This piece locks a power supply into its bay and lets a thumb release it, springing back by itself. Take u inward from the left wall's inner face, y back from the front plane, z up from the underside.

- Wall: 1.0 thick; window at y 15.3 to 24.7, z 25 to 30. Fixing points Ø2 at y 59, z 23 and 30.
- Bay slot: starts at y 15.5. The catch may stand at most 2.5 beyond the wall and must ride in by itself as the unit slides in.
- Front panel: a 0.8 flange lies on the wall up to y 14.5. Its slot spans u 2.3 to 16.2, z 37 to 39.2.
- Lid underside: z 39.2.
- Thumb piece: sits on this part from y -3.7 to -14.5, at z 36.8, and is pushed inward near y -12 with 20 N at most.

100,000 a year.

Spring, catch and thumb tongue are one strip of hard stainless 301, 0.8 thick, from a progressive die. Its bends have a 3.2 radius, four times the thickness, because hard strip cracks on tight ones.

The program shows the leaf as fitted. It must be formed 2° further outward than drawn, so that it rests on the panel's flange with some force. With this preload I estimate 11 N to draw the catch in by 3, still to be tested. At the rivet holes that gives 11 × 71 = 781 N·mm on 11 × 0.8 of metal, about 670 MPa. Soft steel would stay bent.

The leaf steps in by 0.8 in front of its rivets to pass the panel's flange. The barb is a flange standing edge-on, 2 beyond the wall. Its front edge is square at y = 16, and a ramp behind it lets the bay push it in. A tug on the barb acts outside the leaf's line and presses the leaf outward, so it holds.

A flange along the top, from y = 12 to 30, stiffens the part that carries the tongue. Two 0.3 teeth on the tongue hold the thumb piece.

The part in OpenSCAD (millimetres):

```openscad
// Latch leaf, as fitted. x = 0 is the middle of the unit, so the brief's u is x + 37; y and z are the brief's.

$fn = 96;

WIDTH = 76;
HEIGHT = 40;
BASE_T = 1.0;
SHEET_T = 0.8;
INSIDE = WIDTH / 2 - BASE_T;
RIVET_D = 2;
RIVET_PLAY = 0.1;
LEAF_T = 0.8;
LEAF_R = 3.2;
LEAF_LOW = 19;
LEAF_TOP = 34.2;
LEAF_FRONT = 12;
LEAF_ROOT = 50;
LEAF_END = 63;
LEAF_RIVETS = [[59, 23], [59, 30]];
RIB_END = 30;
BARB_Y = 16;
BARB_END = 24;
BARB_OUT = 2;
BARB_LAND = 1;
BARB_FOLD = 60;
BARB_TOP = 30.5;
TOOTH = 0.3;  // a tooth on each edge of the tongue bites into the tab
TOOTH_Y = -6.4;
TONGUE_LEFT = -33.2;
TONGUE_RIGHT = -26.4;
TONGUE_Z = 38.2;
TONGUE_DROP = 1.4;
TAB_NOSE = -14.5;
eps = 0.01;

pad = LEAF_T / 2 - INSIDE;
blade = LEAF_T / 2 + SHEET_T - INSIDE;
root = [[pad, LEAF_END], [pad, LEAF_ROOT + 3], [blade, LEAF_ROOT + 0.8]];
fork = BARB_END + 1.5;
low = TONGUE_Z - TONGUE_DROP;
neck = blade + LEAF_R + LEAF_T / 2;
tip = TAB_NOSE + 1.8;
knee = BARB_TOP - (LEAF_R + LEAF_T / 2) * tan(BARB_FOLD / 2);
start = BARB_TOP - knee;
reach = (blade + WIDTH / 2 + BARB_OUT - LEAF_T / 2 * cos(BARB_FOLD)) / sin(BARB_FOLD);

function xy(point) = [point[0], point[1]];
function unit(v) = v / norm(v);

// The arc that rounds a corner between two directions of travel.
function arc(corner, before, after, radius) =
    let (
        turn = atan2(cross(before, after), before * after),
        side = sign(turn),
        heading = atan2(before[1], before[0]),
        first = corner - before * radius * tan(abs(turn) / 2),
        centre = first + side * radius * [-before[1], before[0]],
        steps = max(1, ceil($fn * abs(turn) / 360))
    )
    [for (i = [0:steps])
        let (a = heading + turn * i / steps)
        centre + side * radius * [sin(a), -cos(a)]];

// A polygon; a corner's third number is its radius.
module rounded(corners) {
    n = len(corners);
    polygon([
        for (i = [0:n - 1])
            let (
                corner = xy(corners[i]),
                before = unit(corner - xy(corners[(i + n - 1) % n])),
                after = unit(xy(corners[(i + 1) % n]) - corner)
            )
            each len(corners[i]) == 3 ? arc(corner, before, after, corners[i][2]) : [corner]
    ]);
}

// One side of a bent sheet: 1 is left of the middle line, -1 is right.
function skin(thickness, radius, middle, side) =
    let (
        last = len(middle) - 1,
        ways = [for (i = [0:last - 1]) unit(middle[i + 1] - middle[i])]
    )
    [for (i = [0:last])
        let (
            before = ways[max(i - 1, 0)],
            after = ways[min(i, last - 1)],
            along = before + after,
            point = middle[i]
                + side * [-along[1], along[0]] * thickness / 2 / (1 + before * after),
            inside = side * cross(before, after) > 0
        )
        i == 0 || i == last ? point
            : [point[0], point[1], inside ? radius : radius + thickness]];

// The section of bent sheet along a middle line, with this inside radius.
module bent(thickness, radius, middle) {
    left = skin(thickness, radius, middle, 1);
    right = skin(thickness, radius, middle, -1);
    rounded(concat(right, [for (i = [len(left) - 1:-1:0]) left[i]]));
}

function tooth(x, side) = [[x, TOOTH_Y], [x + side * TOOTH, TOOTH_Y], [x, TOOTH_Y - 1.5]];

module plan() {
    right_tooth = tooth(TONGUE_RIGHT, 1);
    linear_extrude(2 * HEIGHT, center = true)
        polygon([
            [neck, LEAF_FRONT + eps], [neck, LEAF_FRONT - 1.2], [TONGUE_LEFT, LEAF_FRONT - 3],
            each tooth(TONGUE_LEFT, -1),
            [TONGUE_LEFT, tip + 4.5], [TONGUE_LEFT + 4.5, tip],
            [TONGUE_RIGHT, tip],
            for (i = [2:-1:0]) right_tooth[i],
            [TONGUE_RIGHT, LEAF_FRONT + eps]
        ]);
}

// the barb is a flange that stands edge-on to the bay's wall: square in front, a ramp behind
module barb() {
    translate([blade, 0, knee])
        rotate([0, BARB_FOLD, 0])
            rotate([90, 0, 90])
                linear_extrude(LEAF_T, center = true)
                    rounded([
                        [BARB_Y, -start], [BARB_Y, -reach], [BARB_Y + BARB_LAND, -reach, 1],
                        [BARB_END, -start - 0.1], [BARB_END, -start]
                    ]);
}

// the sheet runs past both ends of the plan, which trims it
module tongue() {
    intersection() {
        rotate([90, 0, 90])
            linear_extrude(2 * WIDTH, center = true)
                bent(LEAF_T, LEAF_R, [
                    [LEAF_FRONT + 1, TONGUE_Z], [-0.5, TONGUE_Z], [-3.2, low], [tip - 1, low]
                ]);
        plan();
    }
}

module rib() {
    translate([0, RIB_END, 0])
        rotate([90, 0, 0])
            linear_extrude(RIB_END - LEAF_FRONT)
                bent(LEAF_T, LEAF_R, [[blade, BARB_TOP], [blade, TONGUE_Z], [TONGUE_RIGHT, TONGUE_Z]]);
}

module spring() {
    translate([0, 0, LEAF_LOW])
        linear_extrude(LEAF_TOP - LEAF_LOW)
            bent(LEAF_T, LEAF_R, concat(root, [[blade, fork]]));
}

module bend() {
    end = [blade, knee] - (start + 0.1) * [sin(BARB_FOLD), cos(BARB_FOLD)];
    translate([0, BARB_END, 0])
        rotate([90, 0, 0])
            linear_extrude(BARB_END - BARB_Y)
                bent(LEAF_T, LEAF_R, [[blade, LEAF_TOP], [blade, knee], end]);
}

module rivets() {
    for (p = LEAF_RIVETS)
        translate([-INSIDE - eps, p[0], p[1]])
            rotate([0, 90, 0])
                cylinder(h = LEAF_T + 2 * eps, d = RIVET_D + RIVET_PLAY);
}

module leaf() {
    difference() {
        union() {
            tongue();
            rib();
            spring();
            bend();
            barb();
        }
        rivets();
    }
}

leaf();
```
